We need a lid over a drone's battery bay, opened by hand at every battery change, in rain and sun.

Datum: the lid's axis at its lower edge, nose toward −y.
- It closes on a foam ring, radius 177.5 to 183.5 mm. The ring's seat can grow by 1.1%, so the edge belongs on the outer half.
- Below it stand batteries, 269 mm across, 195 mm long, corner radius 6 mm, up to 22.2 mm above the edge, with straps 1 mm thick.
- Nose: a hinge leaf with four 2.9 screws, 9 mm up the wall by 15 mm across, centred 14 mm up.
- Tail: a latch keeper with two 2.9 screws, 14 mm apart, about 16 mm up, their axes pointing 22° upward. The latch pulls with 100 N.
- On top: a cap of 100 mm diameter. Beneath the crown, a waterproof membrane disc of 64 mm covers the air holes.

Yearly need: 60.

A dome suits this job: it sheds rain, and its curvature stiffens a thin sheet against the latch. I form it from 3 mm ASA, which stands sunlight, over a raised tool; it thins to about 2.2 mm. The wall starts nearly upright and leans in all the way to the crown, so the lid lifts off the tool without undercuts.

The edge has a radius of 183 mm, on the outer half of the foam. The crown is 57 mm high. At the corners of the battery bay the wall still passes above the packs and their straps.

Six air holes of 8 mm lie on a radius of 22 mm, so their outer edges reach 26 mm, and the 64 mm membrane keeps a 6 mm border for its adhesive. These and the six screw holes of 3.4 mm are drilled in a jig after trimming. The hinge and keeper need backings inside, as screws would not hold in 2.2 mm of plastic.

The part in FreeCAD (millimetres):

```python
"""Cover."""

import math
import FreeCAD as App
import Part
from FreeCAD import Vector

CLEAR = {2: 2.4, 2.5: 2.9, 3: 3.4, 4: 4.5}
HULL_H = 128
COVER_SIDE = [(183, 0), (174, 17), (158, 31), (131, 42), (91, 50), (48, 55), (0, 57)]
COVER_SIDE_WAYS = [(-0.1, 1), (-1, 0)]
COVER_WALL = 2.2  # what a sheet of 3 thins to
VENT_HOLES = (6, 22, 8)  # count, radius, diameter
GASKET_T = 6
GASKET_SQUEEZE = 1.7
COVER_Z = HULL_H + GASKET_T - GASKET_SQUEEZE
LEAF_SCREWS = [(x, y) for x in (-4.5, 4.5) for y in (-7.5, 7.5)]
COVER_LEAF_Z = 14
LATCH_AT = (192, 127)
LATCH_LEAN = 22
KEEPER_SCREWS = [(26, -7), (26, 7)]


def polar(radius, angle):
    return radius * math.cos(math.radians(angle)), radius * math.sin(math.radians(angle))


def circle_of(diameter, count=4, start=45):
    return [polar(diameter / 2, start + 360 * k / count) for k in range(count)]


def pos(x, y, z):
    return App.Placement(Vector(x, y, z), App.Rotation())


def rot(axis, angle):
    return App.Placement(Vector(), App.Rotation(axis, angle))


def spline(points, ways):
    """A C2 cubic through points, with unit speed along ways at its two ends."""
    steps = [(b - a).Length for a, b in zip(points, points[1:])]
    slopes = [(b - a) * (1 / h) for a, b, h in zip(points, points[1:], steps)]
    first, last = (Vector(x, 0, z).normalize() for x, z in ways)
    speeds = [first, *slopes[1:], last]
    # the inner speeds that keep the curvature continuous, by relaxation
    for _ in range(80):
        for i in range(1, len(points) - 1):
            h, k = steps[i - 1], steps[i]
            pull = (slopes[i - 1] * k + slopes[i] * h) * 3
            speeds[i] = (pull - speeds[i - 1] * k - speeds[i + 1] * h) * (1 / (2 * (h + k)))

    poles, knots = [points[0]], [0.0]
    for i, h in enumerate(steps):
        poles += [points[i] + speeds[i] * (h / 3), points[i + 1] - speeds[i + 1] * (h / 3)]
        knots.append(knots[-1] + h)
    poles.append(points[-1])
    curve = Part.BSplineCurve()
    curve.buildFromPolesMultsKnots(poles, [4] + [2] * (len(points) - 2) + [4], knots, False, 3)
    return curve.toShape()


def side_line(points, ways, inset=0):
    """A smooth side through points, or the line that lies inset inside it."""
    curve = spline([Vector(x, 0, z) for x, z in points], ways)
    if not inset:
        return curve
    inside = []
    stops = [curve.getParameterByLength(curve.Length * k / 16) for k in range(1, 16)]
    for u in [curve.FirstParameter, *stops, curve.LastParameter]:
        up = curve.tangentAt(u)
        inside.append(curve.valueAt(u) + Vector(-up.z, 0, up.x) * inset)
    return spline(inside, ways)


def on_side(points, ways, height):
    """The place on a turned wall at that height: x runs up the wall, z stands out of it."""
    curve = side_line(points, ways)
    length = curve.Length
    stops = [curve.getParameterByLength(length * k / 1000) for k in range(1000)]
    u = min(stops, key=lambda u: abs(curve.valueAt(u).z - height))
    up = curve.tangentAt(u)
    turn = App.Rotation(up, Vector(0, -1, 0), Vector(up.z, 0, -up.x), "ZXY")
    return App.Placement(curve.valueAt(u), turn)


Y, Z = Vector(0, 1, 0), Vector(0, 0, 1)
NOSE, TAIL = rot(Z, -90), rot(Z, 90)
COVER_LEAF = on_side(COVER_SIDE, COVER_SIDE_WAYS, COVER_LEAF_Z)
LATCH = pos(LATCH_AT[0], 0, LATCH_AT[1]) * rot(Y, 90 - LATCH_LEAN) * rot(Z, 180)
KEEPER = pos(0, 0, -COVER_Z) * LATCH
COVER_HOLES = [(NOSE * COVER_LEAF * pos(x, y, 0), CLEAR[3], 6) for x, y in LEAF_SCREWS]
COVER_HOLES += [(TAIL * KEEPER * pos(x, y, -6), CLEAR[3], 8) for x, y in KEEPER_SCREWS]
COVER_HOLES += [(pos(x, y, COVER_SIDE[-1][1]), VENT_HOLES[2], 8) for x, y in circle_of(2 * VENT_HOLES[1], VENT_HOLES[0], 0)]


def drills(holes):
    return [
        Part.makeCylinder(d / 2, depth + 3, Vector(0, 0, -depth)).transformed(place.toMatrix())
        for place, d, depth in holes
    ]


def dome_skin(start, thickness, radius):
    outer, inner = (side_line(COVER_SIDE, COVER_SIDE_WAYS, inset) for inset in (start, start + thickness))
    top = Part.LineSegment(outer.valueAt(outer.LastParameter), inner.valueAt(inner.LastParameter)).toShape()
    foot = Part.LineSegment(inner.valueAt(inner.FirstParameter), outer.valueAt(outer.FirstParameter)).toShape()
    profile = Part.Face(Part.Wire([outer, top, inner, foot]))
    corners = [(-radius, 0), (radius, 0), (radius, 200), (-radius, 200), (-radius, 0)]
    above = Part.Face(Part.makePolygon([Vector(x, 0, z) for x, z in corners]))
    skin = profile.common(above).Faces[0].revolve(Vector(), Z, 360)
    return Part.makeSolid(skin)


blank = dome_skin(0, COVER_WALL, COVER_SIDE[0][0] + 1)
cover = blank.cut(drills(COVER_HOLES))

result = cover
Part.show(result)
```
